The electronics of a lab vehicle hang under its wooden deck, and people reach them through an opening. This part closes the opening and becomes part of the deck again.

- The deck has a rebate of 238 x 356 mm, corner radius 10, 14 mm deep. Inside it, on the same centre, the opening is 218 x 296 mm.
- A foam gasket lies on the rebate's floor and seals when pressed to 2 mm.
- Four M5 threads in the deck stand on 170 x 331 mm about the same centre.
- The top must be flush, with nothing standing out, because equipment is placed on it.
- It carries 300 N of equipment, and 700 N when somebody leans on it.
- Spills mustn't get through. Once unfastened, it must lift out by hand.
- Five a year.

Flush over a 2 mm gasket in a 14 mm rebate leaves 12 mm, so I rout the hatch from 12 mm plywood. At 236 x 354 mm with 9 mm corners it has 1 mm of air all round.

It spans 218 mm. With 700 N in the middle, shared over 296 mm of its length, the bending is 700 x 218 / 4 = 38 N m and the stress about 5.4 MPa, which is low for plywood.

The four 5.5 mm holes are countersunk to 11.2 mm, so flat-headed M5 screws finish level. For lifting, a handle would stand out and a finger hole would let water in. Instead there are two round dips for thumb and finger, 22 mm across, 25 mm either side of the middle. They are 7 mm deep and leave 5 mm of wood below.

The part in build123d (millimetres):

```python
"""Deck hatch."""

from build123d import *

CLEAR = {3: 3.4, 4: 4.5, 5: 5.5, 6: 6.6, 8: 9}  # clearance holes for metric screws
HATCH = (236, 354, 12)
HATCH_R = 9
HATCH_SCREWS = (170, 331)
FINGER_DIP = (22, 7, 25)
SINK = {4: 8.2, 5: 11.2}  # countersinks: 4 for wood screws, 5 for ISO 10642

with BuildPart() as hatch:
    with BuildSketch():
        RectangleRounded(*HATCH[:2], HATCH_R)
    extrude(amount=HATCH[2])
    with Locations((0, 0, HATCH[2])):
        with GridLocations(*HATCH_SCREWS, 2, 2):
            CounterSinkHole(CLEAR[5] / 2, SINK[5] / 2, counter_sink_angle=90)
        with GridLocations(2 * FINGER_DIP[2], 0, 2, 1):  # for thumb and finger; they don't go through
            Hole(FINGER_DIP[0] / 2, FINGER_DIP[1])

result = hatch.part
```
